- Carries a hand-turned table on a milling machine, lying flat or standing with its axis level, and houses its gearing.
- Datum: table axis, and the machine table at z 0 when flat.
- Table: 110 mm across, underside at z 49. Its 74 mm gear fills z 30 to 49, with a 58 mm hollow up to z 41.
- Spindle: 35.97 mm journal at z 30 to 41; bearing cup 47 x 9 mm, top at z 29; 49.6 mm sealed plate at z 12 to 17.
- Worm sleeve: 28 mm, along x at y -44.3, z 31.8, from x -75 to -24. The 16 mm worm runs on to x 12, 3.5 mm off its centre. Turning the sleeve 45° takes the worm out of mesh.
- Sleeve's screws: M5 lock from above at x -60, M6 retainer from below at x -48, M6 stop from the front at x -68.5, z 19.5.
- Two M6 clamp bolts at 61 mm radius, -45° and 135°, 2.4 kN each. Each holds a shoe with a 23 x 1 mm heel at 67 mm radius, down to z 48.
- Pointer: on the side at x -58.5, with two M4 screws at y -9 and 9, z 34.
- Upright, the axis is 81.5 mm above the machine table.
- Located by 12 mm keys, held by straps.
- 1,000 N flat, 500 N upright; coolant and chips.
- 1,500 a year.

The shape has thick seats, deep pockets and a gear cavity, so I sand cast it in iron and machine only the working faces. Walls have 1° of draft, and machined faces 2.5 mm of stock.

The table lies on a ground seat at z 49, outside an 82 mm cavity that leaves 4 mm round the gear. A 56 mm hub rises into the gear's hollow to z 40. This puts the 36 mm journal bore close to the load, with the bearing seat directly below on the same axis.

The sleeve's bore enters from the side. Beyond it a 25 mm bore clears the worm, which sweeps 2 x (8 + 3.5) = 23 mm.

Base and foot each have a 12 mm keyway, 3 mm deep. Strap pockets 23 mm high open in the front and back walls. The front one is 18 mm deep, which leaves 5 mm of iron before the sleeve's bore. The clamp bolts' holes have 13 mm of thread, of which the bolts use about 11 mm.

The model, in CadQuery:

```python
"""Body."""

from math import cos, radians, sin, tan
import cadquery as cq

LEAD_IN = 1
LEAD_IN_SLOPE = tan(radians(30))
PITCH = {3: 0.5, 4: 0.7, 5: 0.8, 6: 1, 12: 1, 30: 1.5}  # of the metric threads used
RUN_OUT = 2  # pitches of core hole under a blind thread
MODULE = 1
TEETH = 72
WORM_PITCH_D = 14
WORM_Y, WORM_Z = -(MODULE * TEETH + WORM_PITCH_D) / 2, 35
THROW, SWING = 3.5, 45  # half of the swing lies each side of top centre, so the worm backs out level
THROW_UP, THROW_IN = THROW * cos(radians(SWING / 2)), THROW * sin(radians(SWING / 2))
SLEEVE_Y, SLEEVE_Z = WORM_Y - THROW_IN, WORM_Z - THROW_UP
HALF_WIDTH, CENTRE_HEIGHT, CORNER_Y, DECK_Z, SEAT_Z = 58.5, 81.5, 42, 47.5, 49
BACK_Y, BACK_HALF = 63.5, 40
FOOT_TOP, FOOT_THICK, RELIEF_R, FOOT_CHAMFER = 63, 15, 73.5, 1
BOSS_FACE, BOSS_TOP, BOSS_R, RAMP_AT, RAMP_ANGLE = 75, 51.5, 19.5, 53, 8
DRAFT, STOCK, CAST_R, PAD_R = 1, 2.5, 3, 2
POCKET_Z, POCKET_H = 27, 23
FOOT_POCKET_X, FOOT_POCKET_W, FOOT_POCKET_DEPTH = 7, 69, 18
BACK_POCKET_W, BACK_POCKET_DEPTH = 50, 14
KEYWAY_W, KEYWAY_DEPTH = 12, 3  # for 12 mm locating keys
KEY_SCREW_Y, KEY_THREAD = (-52, 42), 8
CAVITY_D, CAVITY_Z, HUB_D, HUB_Z, WELL_D, WELL_Z = 82, 25.5, 56, 40, 52, 39
CAGE_ROOM_D, CAGE_ROOM_Z, RECESS_D, RECESS_Z, RECESS_LEAD_IN = 42, 31, 50, 19, 4
SLEEVE_BORE_DEPTH, WORM_ROOM_D, WORM_ROOM_DEPTH = 58, 25, 90
TABLE_D = 110
RING_W = 2
OILWAY_D = 4
SEAT_OIL_R = 48
BEARING_D = 47
BEARING_W = 12
CUP_SEAT_D = BEARING_D - 0.02
SPINDLE_END = 3
NUT_H = 9
PLATE_H = 5
PLATE_Z = SPINDLE_END + NUT_H
BEARING_Z = PLATE_Z + PLATE_H + BEARING_W
SPIGOT_D = 36
SLEEVE_D = 28
LOCK_AT = 60
LOCK_BOSS_D, LOCK_BOSS_Z = 10, 53.5
RETAINER_AT = 48
STOP_AT, STOP_Z, STOP_MOUTH_D = 68.5, 19.5, 6.5
STOP_MOUTH_DEPTH = 10
STOP_THREAD = 36
CLAMP_R = 61
CLAMP_ANGLES = (-45, 135)
PAD_D = 26
SHOE_OUT = 6.5
HEEL_SLOT_W, HEEL_SLOT_L, SHOE_Z = 2.5, 30, SEAT_Z - 1  # the slot keeps the shoe from swivelling
HEEL_SLOT_R = CLAMP_R + SHOE_OUT + 0.1 - HEEL_SLOT_W / 2
CLAMP_THREAD = 13
POINTER_X = -HALF_WIDTH
POINTER_Z = 34
POINTER_SCREW_Y = 9
POINTER_THREAD = 8
POINTER_PAD = -18, 39


def polar(r, angle):
    return r * cos(radians(angle)), r * sin(radians(angle))


def facing(way, x, y, z):
    return cq.Plane(origin=(x, y, z), normal=way)


UP, DOWN, LEFT, FRONT = (0, 0, 1), (0, 0, -1), (-1, 0, 0), (0, -1, 0)
CLAMP_HOLES = [polar(CLAMP_R, angle) for angle in CLAMP_ANGLES]


def barrel(d, z0, z1, on="XY"):
    """A round step, from height z0 to z1 over a plane."""
    return cq.Workplane(on).workplane(offset=z0).circle(d / 2).extrude(z1 - z0)


def drilled(d, depth, on):
    """A blind hole that ends in the drill's point."""
    point = cq.Solid.makeCone(d / 2, 0, 0.3 * d, on.origin - on.zDir * depth, on.zDir * -1)
    return barrel(d, -depth, 0, on).union(point)


def tapped(m, depth, on):
    """A blind tapped hole with its core hole."""
    core = barrel(m - PITCH[m], -depth - RUN_OUT * PITCH[m], 0, on)
    return barrel(m, -depth, 0, on).union(core)


def lead_in(d, on, depth=LEAD_IN):
    """Widens the mouth of a bore."""
    return cq.Solid.makeCone(d / 2 + depth * LEAD_IN_SLOPE, d / 2, depth, on.origin, on.zDir * -1)


def raised_pad(d):
    """A round pad on the deck, as cast."""
    return (
        barrel(d + 6, DECK_Z - 1, DECK_Z)
        .union(
            cq.Workplane("XY", origin=(0, 0, DECK_Z))
            .circle(d / 2)
            .extrude(SEAT_Z + STOCK - DECK_Z, taper=2 * DRAFT)
        )
        .edges(cq.selectors.RadiusNthSelector(1))
        .fillet(PAD_R)
    )


def body_casting():
    """The casting's outside, with draft and machining stock, before coring and with the gear cavity still solid.

    The worm housing's end is drawn square here; the pattern needs 1° of draft there too.
    """
    front, boss_end = -CENTRE_HEIGHT - STOCK - 1, -BOSS_FACE - STOCK - 1
    plan = (
        cq.Sketch()
        .polygon([
            (-HALF_WIDTH, front), (HALF_WIDTH, front), (HALF_WIDTH, CORNER_Y), (BACK_HALF, BACK_Y),
            (-BACK_HALF, BACK_Y), (-HALF_WIDTH, CORNER_Y), (-HALF_WIDTH, front),
        ])
        .vertices("not <Y")
        .fillet(2 * CAST_R)
    )
    block = (
        cq.Workplane("XY", origin=(0, 0, -STOCK))
        .placeSketch(plan)
        .extrude(FOOT_TOP + 2 * STOCK, taper=DRAFT)
    )

    # Deck behind the foot, with the table's rim seat and the clamp pads
    slope = tan(radians(2 * DRAFT))
    foot_back, top = FOOT_THICK - CENTRE_HEIGHT, FOOT_TOP + 2 * STOCK
    narrowing, widening = (FOOT_TOP - DECK_Z) * slope, (top - FOOT_TOP) * slope
    behind_foot = (
        cq.Workplane("YZ")
        .polyline([
            (foot_back + narrowing, DECK_Z), (2 * CENTRE_HEIGHT, DECK_Z),
            (2 * CENTRE_HEIGHT, top), (foot_back - widening, top),
        ])
        .close()
        .extrude(CENTRE_HEIGHT, both=True)
    )
    relief = cq.Solid.makeCone(
        RELIEF_R - narrowing, RELIEF_R + widening, top - DECK_Z, cq.Vector(0, 0, DECK_Z)
    )
    casting = (
        block.cut(behind_foot)
        .cut(relief)
        .edges(cq.selectors.BoxSelector(
            (-HALF_WIDTH, front, DECK_Z - 0.1), (HALF_WIDTH, -TABLE_D / 2, DECK_Z + 0.1)
        ))
        .fillet(CAST_R)
        .union(raised_pad(TABLE_D))
    )
    clamp_pad = raised_pad(PAD_D)
    for x, y in CLAMP_HOLES:
        casting = casting.union(clamp_pad.translate((x, y, 0)))
    casting = casting.intersect(block)

    # Pointer pad
    casting = casting.union(
        cq.Workplane("XY", origin=(POINTER_X - STOCK - 0.5, POINTER_PAD[0], -STOCK))
        .rect(2 * STOCK + 1, POINTER_PAD[1] - POINTER_PAD[0], centered=False)
        .extrude(DECK_Z + STOCK, taper=DRAFT)
    )

    # Worm housing
    width = WORM_Y + BOSS_R - front
    profile = (
        cq.Sketch()
        .trapezoid(width, BOSS_TOP + STOCK, 90 - DRAFT)
        .vertices(">XY")
        .fillet(BOSS_R)
    )
    above_ramp = (
        cq.Workplane(facing((sin(radians(RAMP_ANGLE)), 0, cos(radians(RAMP_ANGLE))), -RAMP_AT, 0, BOSS_TOP))
        .rect(4 * CENTRE_HEIGHT, 4 * CENTRE_HEIGHT)
        .extrude(FOOT_TOP)
    )
    housing = (
        cq.Workplane("YZ", origin=(boss_end, front + width / 2, (BOSS_TOP - STOCK) / 2))
        .placeSketch(profile)
        .extrude(BOSS_FACE)
        .cut(above_ramp)
    )
    lock_boss = cq.Solid.makeCone(
        LOCK_BOSS_D / 2 + CAST_R, LOCK_BOSS_D / 2, CAST_R,
        cq.Vector(-LOCK_AT, SLEEVE_Y, LOCK_BOSS_Z - CAST_R),
    )
    return (
        casting.union(housing)
        .edges(cq.selectors.BoxSelector(
            (-HALF_WIDTH - 0.1, WORM_Y, 0), (1 - HALF_WIDTH, 0, DECK_Z - 1)
        ))
        .fillet(PAD_R)
        .union(lock_boss)
    )


def pocket_cores(reach=5):
    """The cored pockets for strap clamps, in the foot and the back wall, running on by reach outside."""
    foot_l, back_l = FOOT_POCKET_DEPTH + reach, BACK_POCKET_DEPTH + reach
    foot_core = (
        cq.Workplane("XY", origin=(FOOT_POCKET_X, FOOT_POCKET_DEPTH - CENTRE_HEIGHT - foot_l / 2, POCKET_Z))
        .box(FOOT_POCKET_W, foot_l, POCKET_H)
        .edges("|Y or >Y")
        .fillet(CAST_R)
    )
    back_core = (
        cq.Workplane("XY", origin=(0, BACK_Y - BACK_POCKET_DEPTH + back_l / 2, POCKET_Z))
        .box(BACK_POCKET_W, back_l, POCKET_H)
        .edges("|Y or <Y")
        .fillet(CAST_R)
    )
    return foot_core, back_core


# Base, foot, foot ledge and housing face
body = (
    body_casting()
    .intersect(
        cq.Workplane("XY", origin=(-BOSS_FACE, -CENTRE_HEIGHT, 0))
        .box(2 * BOSS_FACE, 2 * CENTRE_HEIGHT, FOOT_TOP, centered=False)
    )
    .faces("<Y")
    .edges(">Z or <X")
    .chamfer(FOOT_CHAMFER)
)
for core in pocket_cores():
    body = body.cut(core)
body = body.cut(
    cq.Workplane("XY", origin=(0, -CENTRE_HEIGHT, 0)).box(KEYWAY_W, 2 * KEYWAY_DEPTH, 2 * FOOT_TOP)
)
body = body.cut(cq.Workplane("XY").box(KEYWAY_W, 2 * CENTRE_HEIGHT, 2 * KEYWAY_DEPTH))  # base keyway
for y in KEY_SCREW_Y:
    body = body.cut(tapped(5, KEY_THREAD, facing(DOWN, 0, y, KEYWAY_DEPTH)))

# Table seat with its oil ring, clamp pads and gear cavity
body = body.cut(barrel(TABLE_D + PAD_R, SEAT_Z, FOOT_TOP))
for x, y in CLAMP_HOLES:
    pad = facing(UP, x, y, SEAT_Z)
    body = body.cut(barrel(PAD_D + PAD_R, 0, 2 * STOCK, pad)).cut(tapped(6, CLAMP_THREAD, pad))
heel_slots = (
    cq.Workplane("XY", origin=(0, 0, SHOE_Z))
    .polarArray(HEEL_SLOT_R, CLAMP_ANGLES[0], 360, 2)
    .rect(HEEL_SLOT_W, HEEL_SLOT_L)
    .extrude(STOCK)
)
body = (
    body.cut(heel_slots)
    .cut(cq.Solid.makeTorus(SEAT_OIL_R, RING_W / 2, cq.Vector(0, 0, SEAT_Z)))
    .cut(barrel(CAVITY_D, CAVITY_Z, SEAT_Z))
)

# Hub: oil runs from the well on top, down a groove in the journal's bore, to the bearing
body = (
    body.union(barrel(HUB_D, CAVITY_Z, HUB_Z))
    .cut(barrel(WELL_D, WELL_Z, HUB_Z))
    .cut(barrel(SPIGOT_D, 0, HUB_Z))
    .cut(barrel(CAGE_ROOM_D, 0, CAGE_ROOM_Z))
    .cut(barrel(CUP_SEAT_D, 0, BEARING_Z))
    .cut(barrel(RECESS_D, 0, RECESS_Z))
    .cut(lead_in(SPIGOT_D, facing(UP, 0, 0, WELL_Z)))
    .cut(lead_in(CUP_SEAT_D, facing(DOWN, 0, 0, RECESS_Z)))
    .cut(lead_in(RECESS_D, facing(DOWN, 0, 0, 0), RECESS_LEAD_IN))
    .cut(barrel(OILWAY_D, CAGE_ROOM_Z, HUB_Z, facing(UP, 0, SPIGOT_D / 2, 0)))
)

# Sleeve bore with its lock, retaining and stop screws
housing = facing(LEFT, -BOSS_FACE, SLEEVE_Y, SLEEVE_Z)
stop = facing(FRONT, -STOP_AT, -CENTRE_HEIGHT, STOP_Z)
body = (
    body.cut(barrel(SLEEVE_D, -SLEEVE_BORE_DEPTH, 0, housing))
    .cut(lead_in(SLEEVE_D, housing))
    .cut(drilled(WORM_ROOM_D, WORM_ROOM_DEPTH, housing))
    .cut(barrel(5, SLEEVE_Z, LOCK_BOSS_Z, facing(UP, -LOCK_AT, SLEEVE_Y, 0)))
    .cut(barrel(6, 0, SLEEVE_Z, facing(UP, -RETAINER_AT, SLEEVE_Y, 0)))
    .cut(barrel(STOP_MOUTH_D, -STOP_MOUTH_DEPTH, 0, stop))
    .cut(tapped(6, STOP_THREAD, stop))
)

# Pointer pad
body = body.cut(
    cq.Workplane("XY", origin=(POINTER_X - 2 * STOCK, POINTER_PAD[0] - PAD_R, 0))
    .box(2 * STOCK, BACK_Y, FOOT_TOP, centered=False)
)
for side in (-1, 1):
    body = body.cut(tapped(4, POINTER_THREAD, facing(LEFT, POINTER_X, side * POINTER_SCREW_Y, POINTER_Z)))

result = body
```
